A flat pouch battery in a toy drone lies above a circuit board and must not rattle. Design what goes between them.

- Datum: the board's top face, z = 0, at its centre.
- The battery's underside is at z = 2.8. It measures 24.5 mm along x and 17.5 mm along y, and a lid stops it from above.
- The battery's plug in its socket is centred at x = -5.6, y = 0, is 5.2 x 11.3 mm in plan and ends at z = 1.8. Its leads leave toward -x and must not be pressed.
- Six smaller plugs in their sockets, in two rows from y = ±6.65 outward, end at z = 1.4. The part may rest on them.
- Keep the battery's plug seated in flight and in falls.
- The pouch may swell with age, so the part has to give.
- It must stay on the battery while that is lowered in.
- 300,000 a year.

Only 1 mm is free between the plug and the battery, and that gap changes as the pouch swells. A soft pad suits it better than a rigid spacer. I take foam 1.5 mm thick: over the plug it is squeezed by 0.5 mm, a third of its thickness. That pushes the battery up against the lid and the plug down into its socket, and leaves some travel for swelling. Over the six smaller plugs it is squeezed by only 0.1 mm.

The pad is a 17 mm square. It stays 0.25 mm inside the battery's long sides. Toward -x it ends at 8.5 mm, just past the plug's mouth at 8.2 mm, so the leads beyond stay free. A square also has no wrong way round.

An adhesive face holds it to the battery during assembly. The shape is flat with 2 mm corners, so a steel-rule die cuts it from strip in one stroke.

The model, in FreeCAD:

```python
"""Cell pad. Foam, squeezed by a third over the cell's plug: it holds the plugs down and the cell up against the cover, and gives if the cell swells.
Here z = 0 is the pad's underside, which lies 1.3 above the board's top face before the foam is squeezed."""

import FreeCAD as App
import Part
from FreeCAD import Vector

PAD_W, PAD_T, PAD_CORNER_R = 17, 1.5, 2


def oblong(length, width, height, radius):
    box = Part.makeBox(length, width, height, Vector(-length / 2, -width / 2, 0))
    corners = [e for e in box.Edges if abs(e.CenterOfMass.z - height / 2) < 1e-6]
    return box.makeFillet(radius, corners)


pad = oblong(PAD_W, PAD_W, PAD_T, PAD_CORNER_R)

result = pad
Part.show(result)
```
